This white cover sits below the left shoulder blade of a standing robot figure. The figure's dark body shows as lines between its covers.

Axes: x to the left and y backward from the trunk's axis; heights from the floor.

- Skin: the back is at y = 113 mm near the centre and curves forward to about 72 at x = 149, at all heights here.
- Below, the flank and middle panels end at 1,306. Above, the next back panel starts at 1,385.2 and ends sideways at x = 149.
- A matching cover on the right starts at x = -5. The dark line between the two should be about 10 mm wide.
- Two M4 threaded bosses on the back, square to the skin. Their axes cross it at height 1,348, x = 16 and x = 128, and their faces are 3.9 mm under it. The dark body is 4.5 mm under it.

- No load but handling, indoors. Make three a year.

The neighbours leave a low, wide field, and the panel fills it: x = 5 to 149 and heights 1,312 to 1,384.8. That gives a 10 mm dark line on the spine, 6 mm below and a hairline of 0.4 mm above. Its outer edge lines up with the panel over it.

Two screws are enough for a cover 73 mm high. They stand near its ends, so neither end can lift far. Behind each, a 9.4 mm pad reaches 3.9 mm under the skin and rests on the boss. The seat for the screw's head is sunk 0.6 mm, so 3.3 mm of wall is clamped. Elsewhere 1.5 mm of air stays over the dark body.

The side edges are square to the skin, so the outer one, where the back turns forward, does not end in a slanting lip. Resin printing gives these edges without tooling, which three a year would not repay. Sanding and white paint follow.

The model, in build123d:

```python
"""Back lower panel left."""

import math
from collections import namedtuple
from functools import cache
from itertools import pairwise
from build123d import *

LEFT = 1
SHELL = 3
CORE_GAP = 1.5
CORE = SHELL + CORE_GAP  # depths under the white skin
SEAM = 0.8
SEAT_D, SEAT_DEEP, PAD_D, PAD_DEEP = 8.6, 0.6, 9.4, 3.9
CLEAR = {4: 4.5, 5: 5.5, 6: 6.6, 8: 9, 10: 11}  # ISO 273 medium
FAR = 400
FOOT = ((2, -49, 49, -178, 62, -110, 3.0, 2.5), (28, -48, 48, -177, 64, -108, 3.0, 2.5), (44, -47, 47, -171, 64, -100, 3.0, 2.5),
        (54, -44, 44, -150, 63, -75, 2.8, 2.6), (64, -43, 43, -118, 62, -45, 2.6, 2.6), (77, -41, 41, -86, 60, -22, 2.4, 2.5),
        (98, -37, 37, -60, 50, -12, 2.3, 2.3), (112, -35, 35, -54, 37, -10, 2.2, 2.2), (130, -35, 35, -54, 33, -10, 2.2, 2.2))
SHIN = ((108, -35, 35, -54, 32, -10, 2.2, 2.2), (195, -38, 38, -55, 46, -10, 2.2, 2.6), (265, -44, 44, -57, 63, -7, 2.2, 2.8),
        (330, -49, 49, -60, 72, -6, 2.2, 2.8), (378, -50, 50, -61, 65, -7, 2.2, 2.6), (440, -47, 47, -59, 39, -10, 2.2, 2.1))
THIGH = ((544, -70, 59, -70, 58, -4, 2.2, 2.3), (630, -72, 66, -75, 62, -3, 2.2, 2.4), (710, -73, 71, -77, 67, -2, 2.3, 2.5),
         (790, -75, 76, -80, 74, 0, 2.3, 2.5), (862, -77, 80, -81, 80, 2, 2.2, 2.3))
TORSO = ((1000, -146, 146, -119, 106, 10, 2.3, 3.4), (1030, -156, 156, -128, 111, 10, 2.3, 3.6), (1065, -159, 159, -130, 112, 10, 2.3, 3.6),
         (1140, -154, 154, -132, 111, 14, 2.3, 3.7), (1240, -153, 153, -132, 112, 14, 2.3, 3.7), (1310, -158, 158, -133, 113, 10, 2.7, 3.4),
         (1385, -162, 162, -132, 113, 8, 2.8, 3.0), (1425, -166, 166, -125, 112, 10, 2.6, 2.7), (1462, -186, 186, -113, 108, 15, 2.15, 2.3),
         (1497, -208, 208, -96, 101, 18, 2.05, 2.1), (1526, -206, 206, -77, 89, 20, 2.0, 2.0), (1547, -184, 184, -66, 80, 25, 1.95, 2.1),
         (1564, -140, 140, -57, 72, 26, 1.8, 2.1), (1574, -88, 88, -53, 67, 20, 1.8, 2.1), (1587, -63, 63, -51, 63, 14, 1.9, 2.1),
         (1608, -53, 53, -53, 57, 6, 2.0, 2.0))
TORSO_Z = 1008
STERNUM_GAP = 10
CHEST_SEAM_Z = 1385
NECKLINE = ((1535, 96, 62), (1610, 141, 112))  # z, half width and half depth of the flared opening
NECKLINE_Y, CAP_X = 9, 152
BACK_EDGE = ((50, 1312), (FAR, 1312), (FAR, 1600), (22, 1600), (22, 1520), (58, 1440))
HEAD = ((1594, -55, 55, -56, 60, 4, 2.0, 2.2), (1606, -55, 55, -66, 60, 4, 1.8, 2.2), (1614, -55, 55, -98, 60, 2, 1.6, 2.2),
        (1628, -55, 55, -110, 60, -6, 1.7, 2.2), (1650, -57, 57, -116, 59, -20, 2.1, 2.3), (1688, -62, 62, -119, 60, -32, 2.7, 2.4),
        (1728, -64, 64, -118, 60, -38, 2.9, 2.3), (1765, -62, 62, -119, 55, -40, 2.7, 2.0), (1796, -57, 57, -115, 46, -38, 2.4, 2.0),
        (1820, -49, 49, -100, 35, -33, 2.2, 2.1), (1836, -35, 35, -76, 17, -30, 2.0, 2.0), (1845, -20, 20, -55, -4, -30, 2.0, 2.0),
        (1848, -5, 5, -36, -24, -30, 2.0, 2.0))
UPPER_ARM = ((-240, -35, 35, -38, 38, 0, 2.1, 2.1), (-150, -36, 36, -39, 39, 0, 2.1, 2.1), (-60, -36, 36, -39, 39, 0, 2.1, 2.1),
             (36, -34, 34, -37, 37, 0, 2.1, 2.1))
FOREARM = ((-248, -22, 22, -23, 23, 0, 2.0, 2.0), (-200, -25, 25, -27, 27, 0, 2.0, 2.0), (-130, -32, 32, -35, 34, 0, 2.0, 2.0),
           (-65, -35, 35, -39, 35, 0, 2.0, 2.0), (4, -33, 33, -35, 33, 0, 2.0, 2.0))
PALM = ((-98, -10, 9, -35, 35, 0, 6.0, 6.0), (-78, -11, 10, -37, 37, 0, 5.0, 5.0), (-52, -15, 13, -38, 36, 0, 3.0, 3.0),
        (-30, -16, 15, -31, 29, 0, 2.4, 2.4), (-10, -16, 16, -19, 19, 0, 2.0, 2.0))


def around(angle, *heights):
    return [((0, 0, z), (math.sin(math.radians(angle)), -math.cos(math.radians(angle)), 0)) for z in heights]


def in_front(*places):
    return [((x, 0, z), (0, -1, 0)) for x, z in places]


def behind(*places):
    return [((x, 0, z), (0, 1, 0)) for x, z in places]


def at_side(*places, side=LEFT):
    return [((0, y, z), (side, 0, 0)) for y, z in places]


def on_top(*places):
    return [((x, y, 0), (0, 0, 1)) for x, y in places]


def both(rays):
    return rays + [((-x, y, z), (-u, v, w)) for (x, y, z), (u, v, w) in rays]


Panel = namedtuple("Panel", "form way screws")  # way: where it comes from
PANELS = {
    "Foot cover": Panel(FOOT, (0, 0, 1), both(at_side((10, 34), (-96, 29)))),
    "Shin upper shell": Panel(SHIN, (0, -1, 0.6), both(around(32, 318))),
    "Shin lower shell": Panel(SHIN, (0, -1, 0), both(around(22, 258))),
    "Thigh band": Panel(THIGH, (0, 0, -1), around(135, 684) + around(-140, 684)),
    "Thigh front shell": Panel(THIGH, (0.37, -0.93, 0), around(-61, 809, 720) + around(103, 809, 720)),
    "Thigh rear shell": Panel(THIGH, (-0.37, 0.93, 0), around(140, 805, 726) + around(-130, 805, 726)),
    "Thigh inner shell": Panel(THIGH, (-1, 0.2, 0), around(-35, 644, 565) + around(-150, 636)),
    "Thigh outer shell": Panel(THIGH, (0.86, 0.5, 0), around(68, 644, 565) + around(155, 636)),
    "Abdomen panel": Panel(TORSO, (0, -1, 0), both(in_front((32, 1258), (53, 1143), (54, 1043)))),
    "Lumbar panel": Panel(TORSO, (0, 1, 0), both(behind((48, 1294), (48, 1046)))),
    "Abdomen side panel": Panel(TORSO, (0.6, -0.8, 0), in_front((57, 1279), (77, 1029)) + at_side((-38, 1220), (-40, 1066))),
    "Flank lower panel": Panel(TORSO, (0.7, 0.7, 0), at_side((8, 1085), (62, 1072), (62, 1086)) + behind((75, 1178))),
    "Flank upper panel": Panel(TORSO, (0.7, 0.7, 0), at_side((58, 1286)) + behind((75, 1202))),
    "Chest lower panel": Panel(TORSO, (0.7, -0.7, 0), in_front((14, 1376), (14, 1321)) + at_side((4, 1356), (-34, 1248))),
    "Chest upper panel": Panel(TORSO, (0.6, -0.8, 0.1), in_front((15, 1397), (18, 1494), (141, 1497)) + at_side((-16, 1395))),
    "Collar panel": Panel(TORSO, (0, -0.6, 0.8), in_front((14, 1528), (139, 1526)) + on_top((127, 4))),
    "Back lower panel": Panel(TORSO, (0.3, 0.95, 0), behind((16, 1348), (128, 1348))),
    "Back upper panel": Panel(TORSO, (0.3, 0.8, 0.5), behind((72, 1397), (16, 1520), (134, 1510))),
    "Shoulder cap": Panel(TORSO, (0.5, 0, 0.85), at_side((-39, 1470), (75, 1480)) + on_top((184, 8), (162, 26))),
    "Face mask": Panel(HEAD, (0, -1, 0), both(at_side((-76, 1716)))),
    "Crown panel": Panel(HEAD, (0, 0, 1), both(on_top((16, 8)))),
    "Skull panel": Panel(HEAD, (1, 0.1, 0), at_side((-57, 1778), (3, 1671)) + behind((16, 1760))),
    "Jaw panel": Panel(HEAD, (1, 0, 0), at_side((-54, 1648), (-20, 1698), (-57, 1710))),
    "Arm front shell": Panel(UPPER_ARM, (-0.41, -0.91, 0), around(-20, -90, -161) + around(-90, -130)),
    "Arm rear shell": Panel(UPPER_ARM, (0.41, 0.91, 0), around(78, -148) + around(104, -156) + around(190, -84, -155)),
    "Forearm outer shell": Panel(FOREARM, (0.5, 0.87, 0), around(85, -35, -188) + around(222, -125)),
    "Forearm inner shell": Panel(FOREARM, (-0.5, -0.87, 0), around(-12, -53) + around(0, -194)),
}
PANEL_LEAN = {"Face mask": (-30, 0, 0), "Foot cover": (-69, 0, 0), "Arm front shell": (-35, 25, -35), "Arm rear shell": (29, -33, 4),
              "Forearm outer shell": (-30, -24, 50), "Forearm inner shell": (-35, -22, 27), "Lumbar panel": (0, -90, 0),
              "Abdomen side panel": (0, 0, 16), "Chest lower panel": (-84, -18, 20)}


def eased(rows, step):
    """Rows at even steps along the surface, on curves that pass through the given rows without overshoot."""
    spans = [math.hypot(b[0] - a[0], max(abs(v - u) for u, v in zip(a[1:5], b[1:5]))) for a, b in pairwise(rows)]
    rates = [[(v - u) / h for u, v in zip(a, b)] for (a, b), h in zip(pairwise(rows), spans)]
    slopes = [rates[0], *([2 * p * q / (p + q) if p * q > 0 else 0 for p, q in zip(a, b)] for a, b in pairwise(rates)), rates[-1]]
    count, out = max(round(sum(spans) / step), 12), []
    for i in range(count + 1):
        s, k = i * sum(spans) / count, 0
        while k < len(spans) - 1 and s > spans[k]:
            s, k = s - spans[k], k + 1
        t, h = s / spans[k], spans[k]
        out.append([(1 + 2 * t) * (1 - t) ** 2 * a + t * (1 - t) ** 2 * h * p + t * t * (3 - 2 * t) * b + t * t * (t - 1) * h * q
                    for a, b, p, q in zip(rows[k], rows[k + 1], slopes[k], slopes[k + 1])])
    for _ in range(2):
        out = [out[0], *([(p + 2 * q + r) / 4 for p, q, r in zip(*three)] for three in zip(out, out[1:], out[2:])), out[-1]]
    return out


def ring(row, angles):
    """Points round one row; angles count from the front toward +x."""
    z, x0, x1, front, back, widest, n_front, n_back = row
    points = []
    for angle in angles:
        s, c = math.sin(math.radians(angle)), math.cos(math.radians(angle))
        depth, n = (widest - front, n_front) if c > 0 else (back - widest, n_back)
        size = (abs(s) ** n + abs(c) ** n) ** (-1 / n)
        points.append(Vector((x0 + x1) / 2 + (x1 - x0) / 2 * s * size, widest - depth * c * size, z))
    return points


def lofted(rings, within=0.04):
    wall = Face.make_surface_from_array_of_points([[*points, points[0]] for points in rings], tol=within, min_deg=3, max_deg=3)
    return Solid(Shell([wall, *(Face(Wire([rim])) for rim in wall.edges() if rim.is_closed)]))


@cache
def form(rows, inset=0):
    """The smooth solid through the rows, or the one that lies inset under its skin."""
    step, count = {TORSO: (10, 48), HEAD: (7, 36), FOOT: (6, 40), PALM: (7, 40)}.get(rows, (20, 24))
    rings = [ring(row, [180 + 360 * k / count for k in range(count)]) for row in eased(rows, step)]
    moved = []
    for i, points in enumerate(rings):
        below, above = rings[max(i - 1, 0)], rings[min(i + 1, len(rings) - 1)]
        moved.append([p - (points[(k + 1) % count] - points[k - 1]).cross(above[k] - below[k]).normalized() * inset for k, p in enumerate(points)])
    for end in (0, -1):
        level = sum(p.Z for p in moved[end]) / count
        moved[end] = [Vector(p.X, p.Y, level) for p in moved[end]]
    return lofted(moved)


def outline(points, corner=0):
    edges, last = [], points[0]
    for item in (*points[1:], points[0]):
        if isinstance(item, list):
            edges.append(Edge.make_spline([Vector(p) for p in (last, *item)]))
        elif item != last:
            edges.append(Edge.make_line(last, item))
        last = item[-1] if isinstance(item, list) else item
    shape = Face(Wire(edges))
    return shape.fillet_2d(corner, shape.vertices()) if corner else shape


def seen_from(angle, points, start=0, corner=0):
    """All that lies within an outline as seen from that angle (0: x and z from the front; 90: y and z from the left), from start outward."""
    s, c = math.sin(math.radians(angle)), math.cos(math.radians(angle))
    view = Plane((0, 0, 0), x_dir=(c, s, 0), z_dir=(s, -c, 0)).offset(start)
    return Solid.extrude(view * outline(points, corner), view.z_dir * (FAR - start))


def block(x=(-FAR, FAR), y=(-FAR, FAR), z=(-FAR, 5 * FAR)):
    return Solid.make_box(x[1] - x[0], y[1] - y[0], z[1] - z[0], Plane((x[0], y[0], z[0])))


def rod(plane, d, start, end):
    return Solid.make_cylinder(d / 2, end - start, plane.offset(start))


def turned(points):
    """A solid of revolution about z from (radius, z) points."""
    return Solid.revolve(Face(Wire.make_polygon([(r, 0, z) for r, z in points])), 360, Axis.Z)


def on_skin(rows, rays):
    """A plane where each ray leaves a form, its z pointing outward."""
    wall, found = form(rows).faces().filter_by(GeomType.BSPLINE)[0], []
    for origin, way in rays:
        point, normal = max(wall.find_intersection_points(Axis(origin, way)), key=lambda hit: hit[0].dot(Vector(way)))
        found.append(Plane(point, z_dir=normal * math.copysign(1, normal.dot(Vector(way)))))
    return found


@cache
def spots(panel):
    return on_skin(PANELS[panel].form, PANELS[panel].screws)


def keep(*regions):
    for region in regions:
        add(region, mode=Mode.INTERSECT)


def remove(*tools):
    add([lump for tool in tools for lump in tool.solids()], mode=Mode.SUBTRACT)


def square_cut_skin(rows, *regions, less=()):
    """The white shell of a form within the regions and outside less, with every edge square to the surface where an outline crosses it at a slant."""
    patch = form(rows).faces().filter_by(GeomType.BSPLINE)[0]
    for region in regions:
        patch = Shell((patch & region).faces())
    for region in less:
        patch = Shell((patch - region).faces())
    add(Solid.thicken(patch, -SHELL))


def screw_seats(places):
    """A pad inside, a flat seat outside and a clearance hole for each screw."""
    add([rod(spot, PAD_D, -PAD_DEEP, -SHELL / 2 - SEAT_DEEP) for spot in places])
    seat = turned(((0, -CORE), (CLEAR[4] / 2, -CORE), (CLEAR[4] / 2, -SEAT_DEEP), (SEAT_D / 2, -SEAT_DEEP), (SEAT_D / 2, CORE), (0, CORE)))
    remove(*(spot * seat for spot in places))


def panel_place(name, side=LEFT):
    x, y, z = PANEL_LEAN.get(name, (0, 0, 0))
    return Rot(x, side * y, side * z).inverse()


def finish_panel(name):
    """Cuts the screw seats, and turns the panels listed in PANEL_LEAN; this one stays in the brief's axes."""
    screw_seats(spots(name))
    if name in PANEL_LEAN:
        add(panel_place(name).inverse() * solid(), mode=Mode.REPLACE)


def tier(which, seam):
    return block(z=(TORSO_Z, seam - SEAM / 4) if which == "lower" else (seam + SEAM / 4, 5 * FAR))


def neckline():
    return Solid.make_loft([Wire([Edge.make_ellipse(wide, deep, Plane((0, NECKLINE_Y, z), x_dir=(-1, 0, 0), z_dir=(0, 0, 1)))]) for z, wide, deep in NECKLINE])


def back_panel(which):
    with BuildPart() as panel:
        square_cut_skin(TORSO, block(x=(STERNUM_GAP / 2, CAP_X - SHELL)), seen_from(90, BACK_EDGE, STERNUM_GAP / 4), less=[neckline()])
        keep(tier(which, CHEST_SEAM_Z))
        finish_panel(f"Back {which} panel")
    return panel.part


@cache
def make_back_lower_panel_left():
    return back_panel("lower")


result = make_back_lower_panel_left()
```
